Design the wheel that drives a rubber track. Zero is the track's middle plane, positive outboard.

The track has a pitch of 60. Its running face should lie at a radius of 114 round the wheel, with the steel cords 10.1 further out. Each pitch has a window 32 long and 26 wide, and between windows a bar 28 long, which is what the wheel pushes. The lugs' tops are 28 outside the running face, and the wheel mustn't touch the ground.

The wheel bolts to a hub with a 49.9 spigot and a flange of 104 diameter. The flange's face is at -4.5, with six M10 bolts on an 80 circle.

Peak torque is 140 N m in both directions, through sand and mud. We make 200 a year.

The cords run at a radius of 124.1 mm, and 2π × 124.1 / 60 gives 13 teeth.

I cut it by laser from 15 mm C45, which wears better than mild steel, and mill only the seats and holes. In a 26 mm window that thickness leaves 5.5 mm a side for wander. The teeth are 25 wide at the root and 13 at the tip, so they enter and leave freely. On the bend the bars close up to about 27 mm at the running face, so the root has 1 mm a side. The tips are at 136 mm radius, 6 short of the lugs' tops.

The peak pull is 140 / 0.124 = 1,130 N. Even on one tooth's tip it gives only 16 MPa at the root.

A recess of 105 × 3 brings the flange's seat to -4.5. A second one seats the bolt heads and leaves a 9 mm web. The 50 mm bore centres on the spigot.

CAD program (build123d, mm):

```python
"""Sprocket."""

import math
from build123d import *

TEETH = 13
IDLER_D = 228
LEAD = 0.5                                                  # lead-in chamfers
SPROCKET_T, TIP_D, TOOTH_ROOT_W, TOOTH_TIP_W, TOOTH_ROOT_R, TOOTH_TIP_R = 15, 272, 25, 13, 3, 2
RECESS_D, RECESS = 105, 3
SPROCKET_BORE = 50
BOLTS = 6
BOLT_PCD = 80
BOLT_HOLE_D = 11
WEB_Y = SPROCKET_T / 2 - RECESS
UP = (Align.CENTER, Align.CENTER, Align.MIN)


def rims(builder, *circles):
    """The round edges about z that have the given (diameter, height)."""
    return [e for e in builder.edges().filter_by(GeomType.CIRCLE)
            if any(abs(2 * e.radius - d) < 0.001 and (e.arc_center - Vector(0, 0, z)).length < 0.001 for d, z in circles)]


def sprocket_outline():
    root = math.sqrt(IDLER_D ** 2 - TOOTH_ROOT_W ** 2) / 2
    with BuildSketch() as outline:
        Circle(IDLER_D / 2)
        with PolarLocations(0, TEETH):
            Polygon((root, -TOOTH_ROOT_W / 2), (TIP_D / 2, -TOOTH_TIP_W / 2), (TIP_D / 2, TOOTH_TIP_W / 2), (root, TOOTH_ROOT_W / 2), align=None)
        fillet([v for v in outline.vertices() if Vector(v).length > TIP_D / 2], TOOTH_TIP_R)
        fillet([v for v in outline.vertices() if Vector(v).length < IDLER_D / 2 + 0.1], TOOTH_ROOT_R)
    return outline.sketch


with BuildPart() as sprocket:
    extrude(sprocket_outline(), amount=SPROCKET_T / 2, both=True)
    with Locations(Plane.XY.offset(WEB_Y), Plane.YX.offset(WEB_Y)):
        Cylinder(RECESS_D / 2, RECESS, align=UP, mode=Mode.SUBTRACT)
    Hole(SPROCKET_BORE / 2)
    chamfer(rims(sprocket, (SPROCKET_BORE, -WEB_Y)), 2 * LEAD)
    with PolarLocations(BOLT_PCD / 2, BOLTS):
        Hole(BOLT_HOLE_D / 2)

result = sprocket.part
```
